- Clamps a cylindrical ball nut against a shoulder inside an aluminium carriage. Sizes in mm from the screw's axis and the carriage's end face.
- The nut is 27.98 across, with a 0.3 chamfer; its end lies 6.5 deep. A plastic wiper 22 across lies flush in that end. A 16 mm screw turns through it.
- Four M3 threads in the carriage, on a grid 25 wide and 22 high. Each screw is tightened to about 1 kN; heads are 3 high.
- The recess is 31.6 wide and 7 deep, so the nut stands 0.5 proud of its floor. It has 3.3 corners and its roof 14.3 above the axis, and is open below.
- The end face meets a stop, so nothing may stand out of it.
- Thrust from a stalled motor: 565 N.
- 1,000 a year.

A flat plate with five holes is all the job needs, so it is laser cut from 3 mm S355 and its screw holes are drilled in a jig.

The thickness is set from both sides. With 3 mm heads it fills 6 of the 6.5 mm available, so the heads stay 0.5 mm below the end face. And it must not bend much: each 1 kN screw pulls about 3 mm outside the nut's edge, across a corner some 14 mm wide. That gives 1,000 × 3 / (14 × 3² / 6) = 140 MPa, well below yield.

The outline is 31 × 28 mm with 3 mm corners, leaving 0.3 mm to the recess's sides and roof. The 18 mm bore clears the screw by 1 mm a side. The flange bears on the nut's steel outside the wiper, a ring 2.7 mm wide: 4 kN on some 210 mm² is 19 MPa, which is little for steel.

The model, in FreeCAD:

```python
"""Nut flange, centred on the screw's axis: z = 0 lies on the nut's end, 6.5 deep in the carriage; Z points out to the end face, Y up."""

import FreeCAD as App
import Part
from FreeCAD import Vector

M3 = 3
CLEAR = {M3: 3.4}
FLANGE_W, FLANGE_H, FLANGE_T, FLANGE_R, FLANGE_BORE = 31, 28, 3, 3, 18  # a loose flange clamps the nut against the carriage's shoulder
FLANGE_GRID = (25, 22)


def grid(across, up, centre=(0, 0)):
    """The four corners of a hole pattern."""
    return [(centre[0] + u * across / 2, centre[1] + v * up / 2) for u, v in ((-1, -1), (1, -1), (1, 1), (-1, 1))]


NUT_SCREWS = grid(*FLANGE_GRID)

plate = Part.makeBox(FLANGE_W, FLANGE_H, FLANGE_T, Vector(-FLANGE_W / 2, -FLANGE_H / 2, 0))
corners = [e for e in plate.Edges if e.BoundBox.ZLength > FLANGE_T / 2]
plate = plate.makeFillet(FLANGE_R, corners)

holes = [Part.makeCylinder(FLANGE_BORE / 2, FLANGE_T + 2, Vector(0, 0, -1))]
for x, y in NUT_SCREWS:
    holes.append(Part.makeCylinder(CLEAR[M3] / 2, FLANGE_T + 2, Vector(x, y, -1)))
flange = plate.cut(holes)

result = flange
Part.show(result)
```
